Inside the end cap of a heavy hydraulic cylinder, a chromed rod of 49.94 finished diameter slides to and fro and must never touch the cap's steel. The cap offers a seat of 56 bore, 40 deep, open toward the oil. Friction in the cylinder's eyes presses the rod sideways with up to 16 kN when it is fully out; the sleeve wanted here must take that, stay put without a retainer, and leave the rod free. 300 a year.

The rod is hard chrome, so the sleeve should be the softer partner: phosphor bronze, turned from hollow bar. Over 40 of length the side load is 16,000/(50 × 40) = 8 MPa, which bronze in oil carries easily, so the seat's full depth is used and no more is needed.

The fits are the real design. The outside is 56.09, so the sleeve holds in its 56 seat by 0.09 of press. Pressing closes the bore by about 0.08. I therefore turn the bore to 50.10, which ends at 50.02 and leaves 0.08 of play on the rod.

All edges are broken by 0.5, so that the sleeve starts squarely in its seat and doesn't scrape the chrome.

The model, in CadQuery:

```python
"""Guide bush."""

import cadquery as cq

LEAD_IN = 1
PRESS = 0.09  # a bush is so much larger than its seat
ROD_D = 50
FIT = 0.1
GUIDE_D, GUIDE_L = 56, 40
GUIDE_BORE = ROD_D + FIT  # pressing closes it by 0.08, to 50.02; the rod, nominally 50, is 49.94 with its chrome


def turned(*points):
    """The half section of a round piece, from (diameter, z) points."""
    return cq.Workplane("XZ").polyline([(d / 2, z) for d, z in points]).close()


def sleeve(bore, d, length, edge=LEAD_IN):
    """The half section of a ring with all four edges broken."""
    return turned((bore + 2 * edge, 0), (d - 2 * edge, 0), (d, edge), (d, length - edge), (d - 2 * edge, length), (bore + 2 * edge, length), (bore, length - edge), (bore, edge))


bush = sleeve(GUIDE_BORE, GUIDE_D + PRESS, GUIDE_L, LEAD_IN / 2).revolve(360, (0, 0, 0), (0, 1, 0))

result = bush
```
